The arm that feels its way along a pallet load must come off the wrapper's steering yoke for transport and repair. This plate is the joint between them. Measurements start from the arm's centre line, where it meets the plate at a right angle.

- Arm: square steel tube, 31.75 mm across.
- Yoke: an upright 8 mm steel plate with three M8 threaded holes. Two lie 35 mm to either side and 2 mm up; the third lies on the middle line, 43 mm down.
- Worst load: an estimated 550 N m in the horizontal plane, in either direction, when the steering runs onto its stop.
- Screw heads are 13 mm across and need a key from the arm's side.
- A front wheel runs beside the yoke, on the arm's side. Its tyre stands 39 mm out from the yoke plate and reaches up to 28 mm below the arm's centre line, so it covers the third screw.
- One per machine, 1,500 a year.

The blow tries to prise the plate off sideways. The wider apart the screws, the smaller their pull, so the plate is 100 mm wide at the arm's height. How much it gives at its far edge decides where it turns. At worst for the screws, it turns about the far side of the tube. The outer screw is 51 mm from that and the middle one 16 mm. The outer screw then takes about 9.9 kN, which M8 bears.

That force bends the plate over the 19 mm between screw and tube: 188 N m. Over a depth of about 50 mm, 7.94 mm plate has a modulus of 525 mm³, so it would see some 360 MPa. S235 yields at 235 MPa, so the plate is 12.7 mm thick. Its modulus is then 1,344 mm³, and the stress 140 MPa. If so thick a plate does turn about its far edge, 7.6 kN presses there, 34 mm from the tube, and bends it with 260 N m: 193 MPa, which S235 still bears.

The screws are M8 x 20, and reach 7.3 mm into the yoke's threads. The arm's designer is asked to cut the tube 4.8 mm shorter at this end, so that the rest of the arm stays where it is.

Below the arm little happens, so the outline narrows toward the third screw. The screw heads stay 12 mm or more clear of the tube, which leaves room for the weld beside them, and for a key on the outer two. The third head, on the 12.7 mm plate, is only 18 mm from the front wheel, too close for a common key, so that wheel comes off first.

The plate's top edge lies 22 mm above the arm's centre line, and so stands out 6 mm above the tube, for a 3 mm fillet weld. An edge 4 mm lower would leave only 2 mm, too little for that weld.

The plate is laser-cut flat, with 9 mm holes that forgive some welding distortion.

The model, in OpenSCAD:

```openscad
// Arm plate. The arm's centre line meets it at y = -20, z = 208; the yoke is on the face x = 7.94, the arm on the other.

$fn = 96;

T13 = 12.7;  // 7.94 mm plate would yield when the steering runs onto its stop
YOKE_FACE = 7.94;  // where the plate lies on the yoke, along x
CLEAR_M8 = 9;
ARM_Y = -20;
ARM_SCREWS = [[-55, 210], [15, 210], [ARM_Y, 165]];

function unit(v) = v / norm(v);

// The arc of radius r that rounds corner p between its neighbours, counterclockwise.
function corner(before, p, after, r) =
    let (
        a = unit(before - p),
        b = unit(after - p),
        half = acos(a * b) / 2,
        centre = p + unit(a + b) * r / sin(half),
        start = p + a * r / tan(half) - centre,
        from = atan2(start.y, start.x),
        sweep = 180 - 2 * half,
        steps = ceil($fn * sweep / 360)
    )
    [for (i = [0 : steps]) centre + r * [cos(from + sweep * i / steps), sin(from + sweep * i / steps)]];

// A counterclockwise convex polygon through [u, v, corner radius].
module outline(points) {
    n = len(points);
    spots = [for (p = points) [p.x, p.y]];
    polygon([
        for (k = [0 : n - 1])
            each corner(spots[(k + n - 1) % n], spots[k], spots[(k + 1) % n], points[k][2])
    ]);
}

module plate() {
    translate([YOKE_FACE - T13, 0, 0])
        rotate([90, 0, 90])
            linear_extrude(height = T13)
                difference() {
                    outline([
                        [-70, 230, 6],
                        [-70, 195, 20],
                        [ARM_Y - 16, 150, 12],
                        [ARM_Y + 16, 150, 12],
                        [30, 195, 20],
                        [30, 230, 6]
                    ]);  // its top leaves room for the weld above the tube
                    for (p = ARM_SCREWS)
                        translate(p) circle(d = CLEAR_M8);
                }
}

plate();
```
